Up to seven cables and hoses of 8 to 14 mm must run side by side along each side of a machine frame. From the frame's middle, each run goes from 2,000 mm toward one end to 1,440 mm toward the other, where lines drop to a drag chain. It rests on level cross members: two welded beams 80 mm wide at ±890 mm, and others between and beyond them, with 1,102 mm as the longest free span. A row of posts limits it on one side. Folding arms pass 66 mm above the cross members. On one side a motor's plate covers most of the run's width for 160 mm, 25 mm above the cross members. We need 120 a year.

An open channel lets cables be laid in from above after the frame is painted. I saw it from cold-formed S235 channel, 120 mm wide, 20 mm high and 2 mm thick, in one length of 3,440 mm.

Seven lanes at a pitch of 16 mm take 112 mm, and the channel is 116 mm wide inside. Its walls are higher than the thickest cable and stay 46 mm below the arms and 5 mm below the motor's plate. There the cables go in beside the plate, which leaves 30 mm of the channel open, and are pushed across under it.

Tray and cables weigh about 4 kg/m. Over the longest span that is 6.0 N m on 453 mm³, or 13 MPa, so it needs no brackets of its own. It is welded to the two beams. The end edges are broken by 0.3 mm, since cables and hands pass over them.

The part in CadQuery (millimetres):

```python
"""Cable tray. z runs along it from the end that lies 2,000 mm from the frame's middle; y is up. The channel's bends are drawn sharp."""

import cadquery as cq

EDGE_BREAK = 0.3  # on the edges of the two sawn ends
TRAY = (120, 20, 2)
LONG_TRAY = (-2000, 1440)

section = TRAY
ends = LONG_TRAY

w, h, wall = section
length = ends[1] - ends[0]
part = (
    cq.Workplane("XY")
    .polyline(
        [
            (-w / 2, 0),
            (w / 2, 0),
            (w / 2, h),
            (w / 2 - wall, h),
            (w / 2 - wall, wall),
            (-w / 2 + wall, wall),
            (-w / 2 + wall, h),
            (-w / 2, h),
        ]
    )
    .close()
    .extrude(length)
    .faces("|Z")
    .edges()
    .chamfer(EDGE_BREAK)
)

result = part
```
